A toy robot shows its eyes through a dark, shiny face cover. When the lights are off, nothing behind the cover should catch the eye.
- It sits on a flat seat in the head shell. The seat's outline is a superellipse of power 2.7, 56.3 mm wide, reaching 24.25 mm above and 20.85 mm below the datum point.
- A black plate, 1.2 mm thick, lies on the same seat and has to centre the cover. It is 52.8 mm wide and reaches 22.5 mm up and 18.7 mm down, where it ends in a flat.
- Two light panels, together 35.6 × 12.7 mm, are centred 4 mm above the datum and stand 4.5 mm above the seat.
- Children touch it, and the robot falls on its face.
- No screws or clips may show.
- 20,000 a year.

The cover has to pass light, look dark and survive falls. Tinted polycarbonate does all three, and is tougher than acrylic. It is injection moulded with both mould halves polished, and the gate lies on the lower rim.

It is a dome, 56 mm wide, which leaves 0.15 mm a side in the seat. Its wall is 1.4 mm at the rim and the crown, and thins to about 1.2 mm on the left and right shoulders between them. Above a short, nearly straight rim it rises to 8.8 mm. A flatter dome would come close to the light panels: at their outer corners, the inside now clears them by about 1 mm.

The inside of the rim fits round the black plate with 0.2 mm to spare at the seat, and about 0.1 mm at the plate's front edge, where the dome already closes in. That is less than the 0.15 mm in the seat, so the plate centres the cover and no pins are needed. The rim's 1.4 mm edge is glued to the seat, so no fastening shows.

CAD program (CadQuery, mm):

```python
"""Visor."""

import math
import cadquery as cq

VISOR_W, VISOR_UP, VISOR_DOWN, VISOR_FULL = 56, 24.1, 20.7, 2.7
VISOR_RIM, VISOR_RISE, VISOR_WALL = 0.8, 8, 1.4


def section(z, half, near, far, near_full, far_full, slope=0):
    """One row's outline. A fullness of 2 is an ellipse, 5 nearly square; a depth of 0 leaves that side straight; slope is the draft."""
    edges = []
    for depth, power in ((-near, near_full), (far, far_full)):
        if abs(depth) < 1e-6:
            edges.append(cq.Edge.makeLine(cq.Vector(half, 0, z), cq.Vector(-half, 0, z)))
            continue
        lean = min(slope * abs(depth), 0.6 * half)
        turns = [k * math.pi / 400 for k in range(401)]
        rise = [abs(math.sin(t)) ** (2 / power) if 0 < k < 400 else 0 for k, t in enumerate(turns)]
        fine = [cq.Vector((half - lean * r) * math.copysign(abs(math.cos(t)) ** (2 / power), math.cos(t)), depth * r, z) for t, r in zip(turns, rise)]
        run = [0]
        for a, b in zip(fine, fine[1:]):
            run.append(run[-1] + (b - a).Length)
        spots = [(sum(r <= s for r in run) - 1, s) for s in (run[-1] * k / 16 for k in range(1, 16))]
        points = [fine[0], *(fine[i] + (fine[i + 1] - fine[i]) * ((s - run[i]) / (run[i + 1] - run[i])) for i, s in spots), fine[-1]]
        ways = [cq.Vector(-lean, way * depth, 0).normalized() * (run[-1] / 16) for way in (1, -1)]
        edges.append(cq.Edge.makeSpline(points, tangents=ways, parameters=list(range(17)), scale=False))
    return cq.Wire.assembleEdges(edges)


def dome(row, rise, powers, full=None):
    """Rows that close a body above this row; powers say how square its width and its two depths run out."""
    z, *sizes = row
    steps = (0.15, 0.3, 0.45, 0.6, 0.72, 0.82, 0.9, 0.95, 0.98, 0.993, 0.999)
    return [(z + rise * t, *(size * (1 - t**p) ** (1 / p) for size, p in zip(sizes, powers)), *(full or sizes[3:])) for t in steps]


def sculpt(rows, step, draft=0):
    """A smooth solid through the rows, lofted at even steps on curves that never overshoot them."""
    spans = [math.hypot(b[0] - a[0], max(abs(v - u) for u, v in zip(a[1:4], b[1:4]))) for a, b in zip(rows, rows[1:])]
    rates = [[(v - u) / h for u, v in zip(a, b)] for a, b, h in zip(rows, rows[1:], spans)]
    slopes = [rates[0], *([2 * p * q / (p + q) if p * q > 0 else 0 for p, q in zip(a, b)] for a, b in zip(rates, rates[1:])), rates[-1]]
    wires, count = [], round(sum(spans) / step)
    for i in range(count + 1):
        s, k = i * sum(spans) / count, 0
        while k < len(spans) - 1 and s > spans[k]:
            s, k = s - spans[k], k + 1
        t, h = s / spans[k], spans[k]
        row = [(1 + 2 * t) * (1 - t) ** 2 * a + t * (1 - t) ** 2 * h * p + t * t * (3 - 2 * t) * b + t * t * (t - 1) * h * q
               for a, b, p, q in zip(rows[k], rows[k + 1], slopes[k], slopes[k + 1])]
        wires.append(section(*row, math.tan(math.radians(draft))))
    return cq.Solid.makeLoft(wires)


def visor_row(z, inset):
    return z, VISOR_W / 2 - inset, VISOR_DOWN - inset, VISOR_UP - inset, VISOR_FULL, VISOR_FULL


def visor_body(inset=0):
    rows = [visor_row(-1, inset - 0.05), visor_row(VISOR_RIM, inset + 0.05)]
    return sculpt(rows + dome(rows[-1], VISOR_RISE - inset, [2.2] * 3), 1.8)


above = cq.Workplane("XY").box(2 * VISOR_W, 2 * VISOR_W, 2 * VISOR_RISE, centered=(True, True, False))
visor = cq.Workplane(obj=visor_body()).intersect(above).cut(cq.Workplane(obj=visor_body(VISOR_WALL)))

result = visor
```
